A rod end hangs in a slot in a robot's aluminium tool platform, and something must hold it exactly in the middle. Measure from the slot's mid-plane. The front ear runs from 10 to 18 mm and has a 16 mm reamed hole, with a flat 26 mm spot face on its outside. The eye's ring is 16 mm wide, so its face lies at 8 mm; that face is 12 mm inside and 15.4 mm outside. A pin of 11.98 mm passes through everything. Nuts with 20 mm washers clamp the stack with about 10 kN, and the pin's shoulder ends 18 mm from the mid-plane, so the washer must bear further out than that. The rear ear has a loose sleeve that follows the clamp, which makes this front one the only reference. It must not work loose under reversing loads at 100 picks a minute. 200 a year.

This sleeve has to be a fixed stop, so it is pressed in: 16.04 mm in the 16 mm hole. A flange of 20 mm, as wide as the washer, rests on the spot face and sets the depth without measuring.

The flange is 1.5 mm thick and puts the washer at 19.5 mm, clear of the pin's shoulder. From there the sleeve runs 11.5 mm inward and ends at 8 mm, on the face of the eye's ring. It stands 2 mm out of the ear, so the eye never rubs on the slot.

The bore is 12 mm for the pin. The narrowest contact is on the eye's ring, about 61 mm² inside the 0.3 mm edge breaks: 10 kN gives some 160 MPa. I turn the sleeve from stainless 303, which bears that, cuts freely and needs no plating that would change the fit.

The part in OpenSCAD (millimetres):

```openscad
// Pin sleeve. z = 0 is the flange's outer face, 19.5 mm from the slot's mid-plane; z runs inward, toward the eye.

$fn = 96;

bush_edge = 0.3;
press_fit = 0.04;
small_eye_bore = 12;
small_eye_ring = 16;
spot_w = 18;
sleeve_d = 16;
sleeve_flange_d = 20;
sleeve_flange_t = 1.5;
sleeve_w = spot_w + sleeve_flange_t;

sleeve_length = sleeve_w - small_eye_ring / 2;

module pin_sleeve() {
    seat = (sleeve_d + press_fit) / 2;
    flange = sleeve_flange_d / 2;
    radius = small_eye_bore / 2;

    rotate_extrude()
        polygon([
            [flange - bush_edge, 0],
            [flange, bush_edge],
            [flange, sleeve_flange_t],
            [seat, sleeve_flange_t],
            [seat, sleeve_length - bush_edge],
            [seat - bush_edge, sleeve_length],
            [radius + bush_edge, sleeve_length],
            [radius, sleeve_length - bush_edge],
            [radius, bush_edge],
            [radius + bush_edge, 0]
        ]);
}

pin_sleeve();
```
